A robot's base has two tiers with an open gap between them for its laser scanners. You design the sheet that closes the lower tier.

Datum: midway between the drive wheels. The edge follows the skirts below: 580 mm wide, bowed to 400 mm ahead at a 1,700 mm radius, 320 behind with corners at 300. Four posts with M8 studs carry the upper tier through it, 150 to each side, 205 ahead and 145 behind.

Wheels, 160 × 40 mm, stand 240 to each side, with axles 76 mm below the sheet, and rise 15 mm. Covers over them screw down 70 mm ahead of and behind the axle. Scanners hang below at 212 left, 320 ahead, and 212 right, 245 behind. Their 56 mm windows stand up through the sheet, and they must slide out sideways with it in place. A cable duct with a 66 mm spigot sits 131 behind.

Eight brackets inside the skirts hold the sheet down with M4 screws: 266.5 to each side at 215 ahead and at 115 behind, 137 to each side at 370 ahead, and 129 to each side at 295 behind. Each scanner's bracket hangs on two M4 screws, 44 apart, on a line 45 from the window's axis, diagonally toward the robot's middle. Four clips for the battery's leads hang on M5 screws, 144 to each side, 160 ahead and 10 behind. Two cameras stand in a recess 116 mm wide in the middle of the front skirt.

The posts carry the upper tier straight through, so apart from being squeezed between them this sheet bears only the scanners, wheel covers and cables. 2 mm aluminium 5052 does that at about 2 kg, where steel would weigh about 6. It stays flat: laser cut and powder coated.

A raised wheel cuts the sheet's underside over 104 mm. The openings are 118 mm long and 48 mm wide, so there is about 7 mm free at each end and 4 mm at each side. Clinch nuts in 5.4 mm holes take the covers' screws, so no loose nut has to be held below.

Each scanner has a 60 mm hole that runs on as a 60 mm slot to the nearer side edge. The window can leave that way without the sheet being lifted.

The duct's hole is 66.6 mm, and the posts' studs pass 9 mm holes. The front edge is cut back 12 mm in the middle.

CAD program (build123d, mm):

```python
"""Slot floor. z = 0 is its underside, 76 above the wheels' axles; ahead is -y and the robot's left is +x."""

import math
from build123d import *

SIDES = (-1, 1)
CLEAR = {3: 3.4, 4: 4.5, 5: 5.5, 6: 6.6, 8: 9}  # clearance holes
PANEL_HOLE = 5
CLINCH_HOLE = 5.4
HALF = 290  # half the width
NOSE, BOW_R, BOW_ANGLE = -400, 1700, 9  # the bowed front
TAIL, TAIL_CORNER = 320, 300
TAIL_KNEE, TAIL_R = 180, 900
RECESS = 58
NOTCH_Y = -388  # the slot floor is cut back over the recess
SKIN = 1.5
SHEET = 2
BASE_T = 5
SEAM = 0.6
PLATE_Z = 27
POST_L = 124
PLATE_TOP = PLATE_Z + BASE_T
FLOOR_Z = PLATE_TOP + POST_L
POST_X = 150
POST_YS = (-205, 145)
POSTS = [(side * POST_X, y) for y in POST_YS for side in SIDES]
SKIRT_SEAMS = (-215, 115)
SKIRT_BRACKET_HOLE = 22
SKIRT_STAY_ANGLES = (4.7, 2)
DUCT_Y = 131
DUCT_SPIGOT = 66
DUCT_HOLE = DUCT_SPIGOT + SEAM
WHEEL_X = 240
ARCH_R = 85
ARCH_Z = 95
ARCH_W = 48
ARCH_EAR = 70
SCANNERS = [(212, -320, 45), (-212, 245, 225)]  # x, y, the way its back faces
SCANNER_W = 60
SCANNER_HOLE = 60
SCANNER_PITCH = 44
SCANNER_BRACKET_HOLE = 15
LEAD_X = 132
LEAD_CLIP_YS = (-160, 10)
CLIP_HX = 12.0  # from the bundle's axis to the screw


def sin(degrees):
    return math.sin(math.radians(degrees))


def cos(degrees):
    return math.cos(math.radians(degrees))


def pattern(at, pitch):
    """The corners of a rectangle about a point; two points if one pitch is 0."""
    return sorted({(at[0] + i * pitch[0] / 2, at[1] + j * pitch[1] / 2) for i in SIDES for j in SIDES})


def holes(places, d, depth=None):
    with Locations(*places):
        Hole(d / 2, depth)


def both_sides(half):
    """A line from right to left, from its left half."""
    return [(-x, y) for x, y in reversed(half) if x] + half


def bow_y(x, angle):
    """On the tangent that leaves the bow at that angle."""
    return NOSE + BOW_R - (BOW_R - x * sin(angle)) / cos(angle)


NOSE_CORNER = (HALF, bow_y(HALF, BOW_ANGLE))
NOSE_POINT = (0, bow_y(0, BOW_ANGLE))
TAIL_LINE = [(HALF, TAIL_CORNER), (TAIL_KNEE, TAIL), (-TAIL_KNEE, TAIL), (-HALF, TAIL_CORNER)]


def plan(grow=0, waist=None):
    """The outline of the base, grown all round; waist is half the width and half the length of the narrow part."""
    with BuildSketch() as outline:
        with BuildLine():
            FilletPolyline(*both_sides([NOSE_POINT, NOSE_CORNER]), *TAIL_LINE, radius=[0, BOW_R, 0, 0, TAIL_R, TAIL_R, 0], close=True)
        make_face()
        if grow:
            offset(amount=grow, kind=Kind.INTERSECTION)
        if waist:
            with Locations(*[(side * (waist[0] + HALF), 0) for side in SIDES]):
                Rectangle(2 * HALF, 2 * waist[1], mode=Mode.SUBTRACT)
        fillet([v for v in outline.vertices() if abs(abs(v.X) - HALF - grow) < 0.01], 2 * SKIN)
    return outline.sketch


def behind_bow(angle):
    """Just inside the bowed front; x points outward."""
    return Location((0, NOSE + BOW_R, 0), angle - 90) * Pos(BOW_R - SKIN - SEAM, 0)


def behind_knee(side, angle):
    """Just inside a rounded knee of the tail; x points outward."""
    flat = TAIL_KNEE - TAIL_R * math.tan(math.atan2(TAIL - TAIL_CORNER, HALF - TAIL_KNEE) / 2)
    return Location((side * flat, TAIL - TAIL_R, 0), 90 - side * angle) * Pos(TAIL_R - SKIN - SEAM, 0)


def in_plan(places, *points):
    return [tuple((place * Pos(*p)).position)[:2] for place in places for p in points]


LEAD_CLIPS = [Location((side * LEAD_X, y, 0), 90 + 90 * side) * Rot(0, 180, 0) for y in LEAD_CLIP_YS for side in SIDES]
LEAD_CLIP_SCREWS = in_plan(LEAD_CLIPS, (CLIP_HX, 0))
SKIRT_STAYS = [behind_bow(side * SKIRT_STAY_ANGLES[0]) for side in SIDES] + [behind_knee(side, SKIRT_STAY_ANGLES[1]) for side in SIDES]
FLOOR_SCREWS = [(side * (HALF - SKIN - SKIRT_BRACKET_HOLE), y) for y in SKIRT_SEAMS for side in SIDES] + in_plan(SKIRT_STAYS, (-SKIRT_BRACKET_HOLE, 0))
ARCH_SCREWS = pattern((0, 0), (2 * WHEEL_X, 2 * ARCH_EAR))
SCANNER_AT = [Location((x, y, 0), angle) for x, y, angle in SCANNERS]  # its back is toward its own +y
SCANNER_WAYS = [Location((x, y, 0), 0 if x > 0 else 180) for x, y, _ in SCANNERS]  # x points to the nearer side
SCANNER_HOLES = pattern((0, SCANNER_W / 2 + SCANNER_BRACKET_HOLE), (SCANNER_PITCH, 0))
SCANNER_SCREWS = in_plan(SCANNER_AT, *SCANNER_HOLES)

with BuildPart() as floor:
    with BuildSketch():
        add(plan())
        with Locations((0, NOTCH_Y)):
            Trapezoid(2 * RECESS + 12, 16, 56, align=(Align.CENTER, Align.MAX), mode=Mode.SUBTRACT)
        with Locations(*[(side * WHEEL_X, 0) for side in SIDES]):
            RectangleRounded(ARCH_W, 2 * math.sqrt(ARCH_R**2 - (FLOOR_Z - ARCH_Z) ** 2), SHEET, mode=Mode.SUBTRACT)
    extrude(amount=SHEET)
    holes(SCANNER_AT, SCANNER_HOLE)
    with Locations(*SCANNER_WAYS):
        Box(HALF, SCANNER_HOLE, SHEET, align=(Align.MIN, Align.CENTER, Align.MIN), mode=Mode.SUBTRACT)
    holes([(0, DUCT_Y)], DUCT_HOLE)
    holes(POSTS, CLEAR[8])
    holes(FLOOR_SCREWS, PANEL_HOLE)
    holes(SCANNER_SCREWS, CLEAR[4])
    holes(LEAD_CLIP_SCREWS, CLEAR[5])
    holes(ARCH_SCREWS, CLINCH_HOLE)

result = floor.part
```
